- Job: a point by which a one-tonne tracked machine is tied down on a truck. Four per machine, 600 a year.
- It joins the vertical side of a steel box beam, 150 mm high with 12 mm corner radii. Datum: the beam's underside.
- The beam is free for 332 mm of its length. A bracket at its outer end has its lower edge 13 mm below the datum, and the strap must run out beneath it.
- The strap's hook or shackle is up to 30 mm thick.
- Pull: 10 kN, mostly along the beam, but up to 45° sideways.
- Outdoors, in mud and road salt.

The strap has to leave below the bracket, so the eye hangs down from the beam's side with its hole centre 41 mm under the datum. The top of the 36 mm hole is then 23 mm down, clear of the bracket's edge.

It is a flat S355 plate, laser-cut, welded on and painted with the chassis. A bent or forged eye would add a step and no strength that is needed. The plate is 76 mm wide and 15 mm thick, which leaves 40 × 15 mm beside the hole: 10 kN gives 17 MPa.

Sideways pull sets the thickness. At 45° it is 7.1 kN on a 53 mm lever up to where the beam's flat side begins, or 131 MPa in bending. The equal pull along the beam adds 26 MPa. The plate laps 69 mm up the beam, 57 mm of it on the flat, for the weld. The lower end is round about the hole and the upper corners have 15 mm radii.

CAD program (CadQuery, mm):

```python
"""Lashing eye. Lies on the beam's side; the strap leaves under the bracket. The hole is at the origin, y points up, and the beam's underside is at y = 41"""

import cadquery as cq

LASHING_W = 76
LASHING_T = 15
LASHING_HOLE = 36
LASHING_LAP = 110

half = LASHING_W / 2
eye = (
    cq.Workplane("XY")
    .moveTo(-half, 0)
    .threePointArc((0, -half), (half, 0))
    .lineTo(half, LASHING_LAP)
    .lineTo(-half, LASHING_LAP)
    .close()
    .extrude(LASHING_T)
    .edges("|Z and >Y")
    .fillet(15)
    .faces(">Z")
    .workplane(origin=(0, 0, 0))
    .hole(LASHING_HOLE)
)

result = eye
```
